- Gripper finger that sits on a micro servo's shaft and also turns a second finger the opposite way.
- Datum: servo axis and the spline's end; mm.
- Spline: 21 teeth, 4.8 across, 3 long up to the servo's collar, with an M2 thread in its end.
- Second finger: parallel axis 10.8 away. Its toothed sector has module 0.9, 12 teeth to the circle, pressure angle 25° and tip radius 6.2. With the fingers open, its first tooth stands 7.5° from straight ahead toward the servo axis, and four more follow on that side, 30° apart.
- A fixed pad, 10 × 10, is centred 11.4 away on the same side. It stands 0.3 beyond the spline's end.
- Motion: 61°, from 44° open to past parallel. The tips meet midway between the axes.
- Grip: 1.4 N at 29 from the axis. Servo torque is 0.08 N m steady, 0.24 N m at stall.
- Indoor use by pupils; 60 a year, no moulds.

Finger, hub and gear are one piece, printed solid in PETG on the rear face, so every tooth lies in the plane of the layers.

Five teeth cover the 61° of travel. In a steady grip half the torque crosses the mesh: 0.04 / 0.0054 = 7.4 N. On teeth 6.5 mm wide that is 7.4 / (6.5 × 0.9 × 0.3) = 4 MPa. The gear ends 0.2 mm short of the fixed pad, and above it only the 8 mm hub stands within 8 mm of the axis.

The hub takes the spline 2.6 mm deep, lead-in included. The socket is blind, so a broach cannot run out of it, and its teeth are too fine to print. It is therefore printed as a plain 4.6 mm bore, and a heated steel punch of the spline's form, pressed in to the floor, shapes the teeth. At stall they bear about 10 MPa. An M2 screw passes through from the rear.

The beam is 8 × 8 mm and set 5 mm outward, so the fingers are parallel on work about 13 mm wide. It has three 5.8 mm holes, 8 mm apart, with 1.1 mm walls beside them. The grip bends the beam there to under 1 MPa.

The model, in CadQuery:

```python
"""Drive finger. Its origin lies on the servo axis in the rear face; z runs toward the servo, and the spline's end lies at z = 7."""

import math
import cadquery as cq

OPEN = 44  # each finger stands out from the tool's axis
CLEAR = {2: 2.4, 2.5: 2.9, 3: 3.4, 4: 4.5}
SMALL_LEAD_IN = 0.3
SMALL_SPLINE = dict(d=4.8, teeth=21)  # 21T micro servo spline
SPLINE_TOOTH = 0.25
SPLINE_PLAY = 0.03
GRIP_SERVO = dict(down=15.9, up=6.8, collar=(11.6, 4), shaft=3)
HOLDER_FRONT = 12.5
HOLDER_WALL = 4
FRAME_PLAY = 0.2
FRAME_FRONT = HOLDER_FRONT - HOLDER_WALL - FRAME_PLAY
GRIP_EARS_Y = FRAME_FRONT - GRIP_SERVO["down"]
MODULE, TEETH, PRESSURE_ANGLE, BACKLASH, ROOT_R = 0.9, 12, 25, 0.18, 0.3
ADDENDUM, DEDENDUM = 0.9, 1.15  # in modules: stub teeth, whose tips are a bead wide
SECTOR_TEETH, TOOTH_PHASE = 5, 7.5  # with the fingers open, the second finger's first tooth stands this many degrees inward of straight ahead
FINGER_T, FINGER_W, NECK_W, FINGER_Y = 8, 8, 6, -20.4
FINGER_OFFSET, FINGER_FIRST, FINGER_PITCH, FINGER_HOLES, FINGER_HOLE_D = 5, 13, 8, 3, 5.8
GEAR_T, GEAR_ROOM_R, FINGER_HUB_D, FINGER_HUB_UP = 6.5, 8, 8, 1.6
FINGER_BACK = FINGER_Y - FINGER_T
SPLINE_END_Y = GRIP_EARS_Y - GRIP_SERVO["up"] - GRIP_SERVO["collar"][1] - GRIP_SERVO["shaft"]


def spline_points(spline, play=0):
    """Tips and roots of a servo spline."""
    radii = (spline["d"] / 2 + play, spline["d"] / 2 - SPLINE_TOOTH + play)
    teeth = spline["teeth"]
    return [(radii[k % 2] * math.cos(k * math.pi / teeth), radii[k % 2] * math.sin(k * math.pi / teeth)) for k in range(2 * teeth)]


def gear_sector(first_tooth):
    """A root circle with a sector of involute teeth; their flanks are parallel under the base circle."""
    pitch_r, alpha = MODULE * TEETH / 2, math.radians(PRESSURE_ANGLE)
    base_r, tip_r, root_r = pitch_r * math.cos(alpha), pitch_r + ADDENDUM * MODULE, pitch_r - DEDENDUM * MODULE
    middle_r = pitch_r + MODULE / 4

    def flank(r, side):
        roll = math.acos(base_r / max(r, base_r))
        half = (math.pi * MODULE - BACKLASH) / (4 * pitch_r) + math.tan(alpha) - alpha - math.tan(roll) + roll
        return r * math.cos(half), side * r * math.sin(half)

    tooth = (
        cq.Workplane("XY")
        .moveTo(0, flank(base_r, -1)[1])
        .lineTo(*flank(base_r, -1))
        .threePointArc(flank(middle_r, -1), flank(tip_r, -1))
        .lineTo(*flank(tip_r, 1))
        .threePointArc(flank(middle_r, 1), flank(base_r, 1))
        .lineTo(0, flank(base_r, 1)[1])
        .close()
        .extrude(GEAR_T)
    )
    gear = cq.Workplane("XY").circle(root_r).extrude(GEAR_T)
    for k in range(SECTOR_TEETH):
        gear = gear.union(tooth.rotate((0, 0, 0), (0, 0, 1), first_tooth + k * 360 / TEETH))
    return (
        gear.edges("|Z")
        .filter(lambda e: math.isclose(math.hypot(e.Center().x, e.Center().y), root_r, abs_tol=0.01))
        .fillet(ROOT_R)
    )


def finger(side, first_tooth):
    """A toothed root, a neck and a beam along y; the rear face lies on z = 0. side: 1 if the beam is offset toward +x."""
    holes = [(side * FINGER_OFFSET, FINGER_FIRST + k * FINGER_PITCH) for k in range(FINGER_HOLES)]
    x, y = holes[0]
    reach = math.hypot(x, y)
    outward = cq.Vector(side * FINGER_FIRST, -FINGER_OFFSET).normalized() * ((FINGER_W - NECK_W) / 2)

    neck = (
        cq.Workplane("XY")
        .center(x / 2 + outward.x, y / 2 + outward.y)
        .slot2D(reach + NECK_W, NECK_W, math.degrees(math.atan2(y, x)))
        .extrude(FINGER_T)
        .cut(cq.Workplane("XY", origin=(0, 0, GEAR_T)).circle(GEAR_ROOM_R).extrude(FINGER_T))
    )
    beam = (
        cq.Workplane("XY")
        .center(*holes[1])
        .slot2D((FINGER_HOLES - 1) * FINGER_PITCH + FINGER_W, FINGER_W, 90)
        .extrude(FINGER_T)
    )
    pins = cq.Workplane("XY").pushPoints(holes).circle(FINGER_HOLE_D / 2).extrude(FINGER_T)
    return neck.union(beam).union(gear_sector(first_tooth)).cut(pins)


top, socket_z = FINGER_T + FINGER_HUB_UP, SPLINE_END_Y - FINGER_BACK
hub = cq.Workplane("XY").circle(FINGER_HUB_D / 2).extrude(top)
# 21T micro servo spline
socket = (
    cq.Workplane("XY", origin=(0, 0, socket_z))
    .polyline(spline_points(SMALL_SPLINE, SPLINE_PLAY))
    .close()
    .extrude(top - socket_z)
)
lead_in = cq.Solid.makeCone(
    SMALL_SPLINE["d"] / 2 - SMALL_LEAD_IN,
    SMALL_SPLINE["d"] / 2 + SMALL_LEAD_IN,
    2 * SMALL_LEAD_IN,
    pnt=cq.Vector(0, 0, top - 2 * SMALL_LEAD_IN),
)
screw = cq.Workplane("XY").circle(CLEAR[2] / 2).extrude(top)

result = (
    finger(-1, 90 - OPEN - TOOTH_PHASE - (SECTOR_TEETH - 0.5) * 360 / TEETH)
    .union(hub)
    .cut(socket)
    .cut(cq.Workplane(obj=lead_in))
    .cut(screw)
)
```
